We need the wheel that turns the output shaft of an electric valve actuator. A single-start, right-hand worm of hard, polished steel drives it, and makes 38 turns for one of the wheel. The worm has module 2, a pitch diameter of 24 mm and an outside diameter of 28 mm. The axes cross at right angles, 50 mm apart.

Measure heights from the worm's axis. The wheel's shaft is 25 mm thick and has an 8 × 7 × 25 mm parallel key to DIN 6885 centred at that height. A shoulder lies 14 mm below and a circlip 14 mm above. The worm is already in its bearings when the wheel is lowered in along its own axis.

The output turns at 10 rpm with 50 N m, or about 100 N m when a blocked valve stalls the motor. The mesh is greased. We build 2,000 a year.

At 38:1 with a single-start worm, the wheel needs 38 teeth. Module 2 makes its pitch diameter 76 mm, which suits the 50 mm centres.

The teeth are plain helical, at the worm's lead angle of 4.8°. The wheel enters after the worm, so it must screw into mesh along its axis, and a throat would catch. A hob can also cut these teeth by feeding straight through. The price is a narrow contact, so the wheel is run in on the worm until a track has bedded in. Aluminium bronze suits that sliding against hard steel.

The blank is sand-cast with its hub, then turned, broached and hobbed. The teeth are 16 mm wide. The 40 mm hub fills the 28 mm between shoulder and circlip, so it takes the whole key. At 50 N m the key presses with 50 / 0.0125 = 4 kN on 3 × 17 mm, or 78 MPa. A stall doubles that to 157 MPa, which is close to the bronze's yield, so it is to be tested.

CAD program (build123d, mm):

```python
"""Worm wheel. The hob only feeds through, so the teeth are helical. They are of aluminium bronze, which bears 660 MPa at this slow sliding,
and are run in on the polished worm until it has bedded a track 4 wide and 0.06 deep, in place of a throat"""

from math import acos, atan, cos, degrees, pi, radians, sin, tan
from build123d import *

WORM_M = 2
WORM_PD = 24
WHEEL_Z = 38
WHEEL_W = 16
WHEEL_HUB = 28
WHEEL_LASH = 0.15
WHEEL_BORE = 25
HELIX = degrees(atan(WORM_M / WORM_PD))
CUT = Mode.SUBTRACT


def polar(r, angle):
    return r * cos(radians(angle)), r * sin(radians(angle))


def toothed(module, teeth, backlash):
    """Outline of a 20 degree involute gear, a tooth on +X."""
    pitch, step = module * teeth / 2, 360 / teeth
    base, root, tip = pitch * cos(radians(20)), pitch - 1.25 * module, pitch + module

    def involute(r):
        return tan(acos(base / r)) - acos(base / r)

    def flank(r, side, turn=0):
        return polar(r, turn + side * degrees((pi * module / 2 - backlash) / (2 * pitch) + involute(pitch) - involute(max(r, base))))

    start = max(base, root)
    with BuildLine() as tooth:
        for side in (-1, 1):
            Spline(*[flank(start + (tip - start) * share, side) for share in (0, 0.15, 0.5, 1)])
            if root < base:
                Line(flank(root, side), flank(base, side))
        RadiusArc(flank(tip, -1), flank(tip, 1), -tip)
        RadiusArc(flank(root, 1), flank(root, -1, step), -root)
    return Face(Wire([edge.rotate(Axis.Z, k * step) for k in range(teeth) for edge in tooth.edges()]))


def keyway(radius, key):
    Box(radius + key[4], key[0], 100, align=(Align.MIN, Align.CENTER, Align.CENTER), mode=CUT)


WHEEL_KEY = (8, 7, 25, 4, 3.3)
WHEEL_HUB_D = 40

twist = degrees(WHEEL_W * tan(radians(HELIX)) / (WORM_M * WHEEL_Z))
with BuildPart() as wheel:
    loft([Pos(0, 0, side * WHEEL_W / 2) * Rot(0, 0, side * twist) * toothed(WORM_M, WHEEL_Z, WHEEL_LASH) for side in (-1, 1)], ruled=True)
    Cylinder(WHEEL_HUB_D / 2, WHEEL_HUB)
    Hole(WHEEL_BORE / 2)
    keyway(WHEEL_BORE / 2, WHEEL_KEY)

result = wheel.part
```
